Where a flat three-wire lead enters a servo case, something must keep dust out and take a 20 N tug before it reaches the solder. The lead is PVC, 3.6 x 1.2 mm, and runs straight through a 1.1 mm end wall in an opening 6 mm wide and 2.8 high, centred on the lead; the case splits along the lead's axis. Taking the wall's outer face as datum, there is room 5 mm outward and 3 mm inward from the wall's inner face, with a floor 2.4 mm below the axis. The lead is bent often outside; 100,000 a year.

The grommet is moulded directly on the lead in TPU, which is soft enough to seal and bonds to PVC. The bond is 7 mm long round an 8.6 mm outline, so a 20 N tug puts 20 / 60 = 0.33 MPa on it. That is low, but the bond is to be tested.

The neck fills the 6 x 2.8 mm opening. The case splits through it, so the grommet is laid in and then closed over, and its flanges never have to be squeezed through the hole. Behind the wall, a flange 9 x 5.2 mm and 1.5 thick takes the pull. It hooks 1.5 mm over the opening at the sides and top. Below, it stops 0.1 mm above the floor.

Outside, a flange 0.9 mm thick covers the opening's edge by 0.6 mm all round. A tapered nose, 3.5 mm long, spreads the bend of the wires so that they do not fold at the wall.

CAD program (CadQuery, mm):

```python
"""Grommet. Origin: on the lead's axis, in the outer face of the end wall."""

import cadquery as cq

WALL = 1.1
COVER_WALL = 1
PLAY = 0.1
BASE = 1
LOWER_SEAM = 4.4
NECK_WIDTH, NECK_HEIGHT, FLANGE, FLANGE_THICKNESS, FLANGE_CORNER = 6, 2.8, 0.6, 0.9, 0.8
HOOK, HOOK_THICKNESS = 1.5, 1.5
NOSE_LENGTH, NOSE_HEIGHT, NOSE_CORNER, NOSE_TAPER = 3.5, 3.4, 1.2, 7
FLOOR = BASE + COVER_WALL
WIRE_D = 1.2


def rounded_rectangle(width, height, radius):
    """A rectangle with rounded corners, centred on the origin."""
    return cq.Sketch().rect(width, height).vertices().fillet(radius)


above, below = NECK_HEIGHT / 2 + HOOK, LOWER_SEAM - FLOOR - PLAY

neck = cq.Workplane("YZ").rect(NECK_WIDTH, NECK_HEIGHT).extrude(-WALL)
flange = (
    cq.Workplane("YZ")
    .placeSketch(rounded_rectangle(NECK_WIDTH + 2 * FLANGE, NECK_HEIGHT + 2 * FLANGE, FLANGE_CORNER))
    .extrude(FLANGE_THICKNESS)
)
hook = (
    cq.Workplane("YZ", origin=(-WALL, 0, (above - below) / 2))
    .placeSketch(rounded_rectangle(NECK_WIDTH + 2 * HOOK, above + below, FLANGE_CORNER))
    .extrude(-HOOK_THICKNESS)
)
nose = (
    cq.Workplane("YZ", origin=(FLANGE_THICKNESS, 0, 0))
    .placeSketch(rounded_rectangle(NECK_WIDTH, NOSE_HEIGHT, NOSE_CORNER))
    .extrude(NOSE_LENGTH, taper=NOSE_TAPER)
)
# The flat three-wire lead
ribbon = cq.Workplane("YZ").slot2D(3 * WIRE_D, WIRE_D).extrude(2 * NOSE_LENGTH, both=True)

result = neck.union(flange).union(hook).union(nose).cut(ribbon)
```
